The wrist strap of a rehabilitation glove closes on the back of the glove, which has a loop face. I need the piece that grips those loops. It is sewn under the strap's free end, and people open it with one hand.

Coordinates are in mm on the flat panel, x toward the fingertips, y toward the little finger. The strap's end has corners at (-23, -42) with radius 5 and (5, -40) with radius 8. From there its sides run to (-26, -70) and (5, -59). The strap starts to bend round the wrist at a line through (3.2, -62.6), which rises by 25 degrees toward negative x. Stay on the flat side of that line and inside the strap's edges, so nothing scratches the skin. Stay on the panel too: its rear edge runs under the strap's end, from (-14, -12) to (-25, -66), and bare skin lies behind it. We need 30,000 a year.

The patch has to grip as much loop as it can without reaching the strap's edge, its bend or the panel's rear edge. Nylon hook tape, 1 mm thick, does this, and a steel-rule die cuts the outline in one stroke.

The shape follows the space. The edge toward the strap's end lies about 1 mm inside it. The rear edge stays 1 to 2 mm inside the panel's, so no hooks lie on the skin. The edge toward the bend slants nearly parallel to it and stops a little over 3 mm before it, so the stiff tape isn't forced round the wrist, where it would peel. That leaves a four-sided piece of about 260 mm².

Three corners have a radius of 2 mm. The fourth lies under the strap's 8 mm corner and gets 4 mm, which keeps it inside the strap. Rounded corners also give a peeling edge no sharp point to start from.

CAD program (build123d, mm):

```python
"""Wrist hook patch. A flat piece of hook tape."""

from build123d import *

HOOK_T = 1  # hook tape, which grips the loops of the back panel
WRIST_HOOK = [(-19, -42.5, 2), (2.5, -41.5, 4), (4, -59, 2), (-19.5, -48.5, 2)]


def outline(corners, holes=()):
    """A face from corners (x, y) or (x, y, radius), with round holes (x, y, diameter)."""
    with BuildSketch() as sketch:
        Polygon(*[c[:2] for c in corners], align=None)
        for x, y, radius in (c for c in corners if len(c) > 2):
            fillet(sketch.vertices().sort_by_distance((x, y))[0], radius)
        for x, y, diameter in holes:
            with Locations((x, y)):
                Circle(diameter / 2, mode=Mode.SUBTRACT)
    return sketch.face()


corners = WRIST_HOOK

with BuildPart() as patch:
    extrude(outline(corners), HOOK_T, dir=(0, 0, 1))

result = patch.part
```
